A robot arm's connector box has a 214 × 155 mm window in its cover, and this part closes it and carries plugs and earth points. Positions are from the window's centre, seen from inside with x to the right. Eight M4 screws hold it, at x = 0 and ±114 and y = 0 and ±84.5, the centre excepted; they pass 2 mm sleeves in a foam gasket. It takes a connector at (79, 0) with a 44 × 140 flange, a 22 × 114 inside and M4 screws on 35 × 131; M20 blanking plugs with lock nuts at (8, 37), (23, −10) and (−81, −58); inward M6 earth studs at (−30, 55), (−55, 55) and (−80, 55); and an outside M6 earth screw at (0, −59). The air holds dust and some coolant; 500 are needed a year.

Everything here is an opening in a flat sheet, so I laser cut it from 4 mm S235, then drill and tap the small holes in a jig. Four millimetres give an M4 screw more than five turns of thread and the M6 earth screw four, so the connector and the earth lead need no nuts behind.

The outline is 242 × 183 mm. It overlaps the window by 14 mm all round, which gives the gasket its land, with the screws in the middle of it, 7 mm from the edge. The connector's window is 24 × 120 mm: it clears the inside and leaves 10 mm of sheet under each edge of the flange for the threads. The plugs pass through 20.4 mm holes, and the studs are pressed into 6 mm ones.

The plate is tumbled and zinc plated. Paint would insulate the earth tags, which need bare metal under them.

The model, in FreeCAD:

```python
"""Connector plate. The window's centre lies at x = 0, y = 190; the outer face is at z = 0 and the inner one at z = 4."""

import FreeCAD as App
import Part
from FreeCAD import Vector

CLEARANCE = {3: 3.4, 4: 4.5, 5: 5.5, 6: 6.6, 8: 9, 10: 11}


def grid(wide, high, x=0, y=0):
    return tuple((x + i * wide / 2, y + j * high / 2) for i in (-1, 1) for j in (-1, 1))


PAD_Z = 190
BOX_SHEET = 4
PANEL_SIZE = (242, 183)
PANEL_SCREWS = tuple((114 * i, PAD_Z + 84.5 * j) for i in (-1, 0, 1) for j in (-1, 0, 1) if i or j)
TOOL_SOCKET = (79, PAD_Z), (44, 140)
FITTINGS = ((8, 227), (23, 180), (-81, 132))
FITTING_D, EARTH_AT = 20, (0, 131)
EARTH_STUDS, EARTH_STUD = [(x, 245) for x in (-30, -55, -80)], (6, 16)  # one each for the supply's, the link arm's and the base's wire


def rounded_sheet(wide, high, radius, x, y):
    """A sheet centred on x, y, with rounded corners."""
    sheet = Part.makeBox(wide, high, BOX_SHEET, Vector(x - wide / 2, y - high / 2, 0))
    corners = [e for e in sheet.Edges if e.BoundBox.ZLength > BOX_SHEET / 2]
    return sheet.makeFillet(radius, corners)


def drill(d, spots):
    return [Part.makeCylinder(d / 2, BOX_SHEET, Vector(x, y, 0)) for x, y in spots]


def socket_screws(socket):
    (x, y), (wide, high) = socket
    return grid(wide - 9, high - 9, x, y)


def socket_window(socket):
    (x, y), (wide, high) = socket
    return rounded_sheet(wide - 20, high - 20, 3, x, y)


plate = rounded_sheet(*PANEL_SIZE, 2, 0, PAD_Z)
holes = [socket_window(TOOL_SOCKET)]
holes += drill(FITTING_D + 0.4, FITTINGS)
holes += drill(CLEARANCE[4], PANEL_SCREWS)
holes += drill(EARTH_STUD[0], EARTH_STUDS)
holes += drill(4, socket_screws(TOOL_SOCKET))
holes += drill(6, [EARTH_AT])

result = plate.cut(holes)
Part.show(result)
```
